We need the seal that keeps air from slipping past the fixed stopper in a vane actuator. Origin on the shaft axis, at mid-chamber; y points toward the stopper.

It must close four lines in the plane x = 0: the rubber-covered hub (12.5 diameter, swinging 180 degrees), the bore (34 diameter) and both end walls (31 apart, 2 mm corner radius at the bore). In mid-length the bore has a vee 0.3 deep with 15 degree sides.

The stopper is a rigid column 28.4 long. Its grooves are 3 wide, with floors at y = 7.55 and y = 15.7, drafted 0.7 degree from the middle. A 5 mm pin at y = 12.2 leaves through both ends into the housing.

Pressure reaches 10 bar from either side, 15 at proof, with grease and 5 to 60 °C. It is fitted by hand, 5,000 times a year.

Four separate strips would leak at the corners, so this is one closed frame that stretches over the column. Nitrile suits grease and air, and compression moulding forms the frame in one shot.

The frame is 2.6 wide in a 3 mm groove, which leaves the rubber room to bulge when squeezed. Its edge is a flat crown only 0.5 wide, standing 0.25 into hub, bore and end walls, with flanks that fall away 0.7. A narrow crown seals at low pressure with less drag on the hub than the full width would have. The mould parts at the edge of that crown.

The pin would cut the end strips in two, so each end widens to an eye of 8 mm round it, with a 5 mm hole that fits the pin without play. A ridge on the outer side fills the vee in the bore, and the window follows the groove's draft so that the seal lies evenly.

The model, in CadQuery:

```python
"""Stopper seal. A frame that bears on hub, bore and end walls, with an eye round each end of the pin; drawn as moulded, and alike at both ends."""

import math
import cadquery as cq

LEAD_IN = 0.3
BORE_D, CHAMBER_L, CORNER_R = 34, 31, 2
MOUTH_ANGLE = 15  # leads the seals into each half of the bore; a ridge on each seal fills the two lead-ins
MOUTH_L = LEAD_IN / math.tan(math.radians(MOUTH_ANGLE))
PIN_D = 5
PIN_Y = 12.2
HUB_D = 12.5
SQUEEZE = 0.25
STOPPER_DRAFT = 0.7
SEAL_W = 2.6
SEAL_DEPTH = 1.3
EYE_D = 8
CROWN_W, CROWN_H = 0.5, 0.7  # the seal's narrow flat crown, between two sloping flanks
STOPPER_L = CHAMBER_L - 2 * SEAL_DEPTH


def seal_outline(x, beyond, inner):
    """A seal's outline on a plane beside the axis: it follows the end walls, the bore and its lead-ins, and stands beyond them by so much."""
    tip, half = math.sqrt((BORE_D / 2 + beyond) ** 2 - x**2), CHAMBER_L / 2 + beyond
    corner = CORNER_R + beyond
    return (
        cq.Workplane("YZ", origin=(x, 0, 0))
        .moveTo(inner, -half)
        .lineTo(tip - corner, -half)
        .tangentArcPoint((tip, -half + corner), relative=False)
        .lineTo(tip, -MOUTH_L)
        .lineTo(tip + LEAD_IN, 0)
        .lineTo(tip, MOUTH_L)
        .lineTo(tip, half - corner)
        .tangentArcPoint((tip - corner, half), relative=False)
        .lineTo(inner, half)
        .close()
        .val()
    )


low, high, half = HUB_D / 2 + SEAL_DEPTH, BORE_D / 2 - SEAL_DEPTH, CHAMBER_L / 2 + SQUEEZE
flank = [(CROWN_W / 2, SQUEEZE), (SEAL_W / 2, SQUEEZE - CROWN_H)]
outlines = [seal_outline(way * x, beyond, HUB_D / 2 - beyond) for way in (-1, 1) for x, beyond in flank[::way]]
seal = cq.Workplane(obj=cq.Solid.makeLoft(outlines, True))

# the window follows the draft of the stopper's grooves
window = (
    cq.Workplane("XY")
    .center(0, (low + high) / 2)
    .rect(EYE_D, high - low)
    .extrude(STOPPER_L / 2, both=True, taper=STOPPER_DRAFT)
)

eye_top = math.sqrt((EYE_D / 2) ** 2 - (high - PIN_Y) ** 2)
eye = (
    cq.Workplane("XY", origin=(0, 0, STOPPER_L / 2))
    .moveTo(-eye_top, high)
    .threePointArc((0, PIN_Y - EYE_D / 2), (eye_top, high))
    .close()
    .extrude(SEAL_DEPTH + SQUEEZE)
)
pin = cq.Workplane("XY").center(0, PIN_Y).circle(PIN_D / 2).extrude(half, both=True)

result = seal.cut(window).union(eye).union(eye.mirror("XY")).cut(pin)
```
